- Job: the longest rod of a small toy-kit robot. One is the castor's pivot pin; two are upright posts on the bumpers, with one rubber band round both.
- It spans two connector centres 212.1 mm apart. Each socket's end wall is 10.1 mm from its connector's centre.
- Sockets are 6.35 mm wide. Two ribs, 3 mm long and 4.8 mm apart, are centred 3.1 mm from the end wall and must lock the rod lengthwise.
- It must pass end first through hubs bored 6.65 mm and turn in them.
- Clips with the same ribs snap across it anywhere between its ends and must not turn on it.
- On a bumper, measured from the upper hub's centre: second hub 106.1 mm below, band 25 mm above, clips up to 143 mm below.
- Load: up to 150 N mm of bending, when the castor's wheel meets a 5 mm sill.
- Indoors, dry. Three a year.

The two end walls lie 212.1 − 20.2 = 191.9 mm apart. I make the rod 0.15 mm shorter at each end, 191.6 mm in all, so that a rough print still seats. On a bumper it must reach from the band to the lowest clip, 168 mm, which it does.

Three rods pay for no mould, so they are sintered in PA12, lying down. The ends stay round at 6.35 mm, to pass the hubs and fill the sockets. A groove round each end, 4 mm across at its bottom and centred 3.1 mm from the end wall, takes the ribs.

Between the ends, four flutes leave a cross of fins, 2.8 mm wide at the root and 1.5 mm at the tip. A clip's ribs drop into two opposite flutes, which stops it turning. The 2.8 mm square core alone would carry the 150 N mm at 150/3.7 = 41 MPa, just within PA12's strength, and the fins bring that down. Small chamfers lead the ends into the hubs.

The model, in FreeCAD:

```python
"""Grey rod, along X, with its middle at the origin; on a bumper the upper hub's centre lies about 60 mm from there."""

import math
import FreeCAD as App
import Part
from FreeCAD import Vector

GRID = 37.5
SPAN = {colour: GRID * math.sqrt(2) ** k for k, colour in enumerate(("Green", "White", "Blue", "Yellow", "Red", "Grey"))}
SPAN |= {"Long green": GRID + 1, "Long blue": 1.5 * SPAN["White"]}  # for bumpers and corner braces, where the kit's own lengths fall short
ROD_D = 6.35
ROD_R = ROD_D / 2
ROD_CHAMFER = 0.3
NECK_D, NECK_R = 4.0, 1.57
NECK_AT, END_ROOM = 3.1, 0.15  # from a socket's end wall to the rod's neck, and to its end
GRIP_LENGTH = 6.5  # the flutes start here
FIN_ROOT, FIN_TIP = 2.8, 1.5  # widths of the shank's four fins
END_WALL = 10.1  # from a connector's centre to its socket's end wall
SIDES = {-1: "left", 1: "right"}
colour = "Grey"

X = Vector(1, 0, 0)
half = SPAN[colour] / 2 - END_WALL
rod = Part.makeCylinder(ROD_R, 2 * (half - END_ROOM), Vector(END_ROOM - half, 0, 0), X)
rod = rod.makeChamfer(ROD_CHAMFER, [e for e in rod.Edges if isinstance(e.Curve, Part.Circle)])
for end in SIDES:
    rod = rod.cut(Part.makeTorus(NECK_D / 2 + NECK_R, NECK_R, Vector(end * (half - NECK_AT), 0, 0), X))

# four flutes
root = Vector(0, FIN_ROOT / 2, FIN_ROOT / 2)
tip = Vector(0, math.sqrt(ROD_D**2 - FIN_TIP**2) / 2, FIN_TIP / 2)
past = root + (tip - root) * 1.2
outline = Part.makePolygon([root, past, Vector(0, ROD_R, ROD_R), Vector(0, past.z, past.y), root])
flute = Part.Face(outline).extrude(X * (2 * (half - GRIP_LENGTH)))
flute.translate(Vector(GRIP_LENGTH - half, 0, 0))
for k in range(4):
    rod = rod.cut(flute.rotated(Vector(0, 0, 0), X, 90 * k))

result = rod
Part.show(result)
```
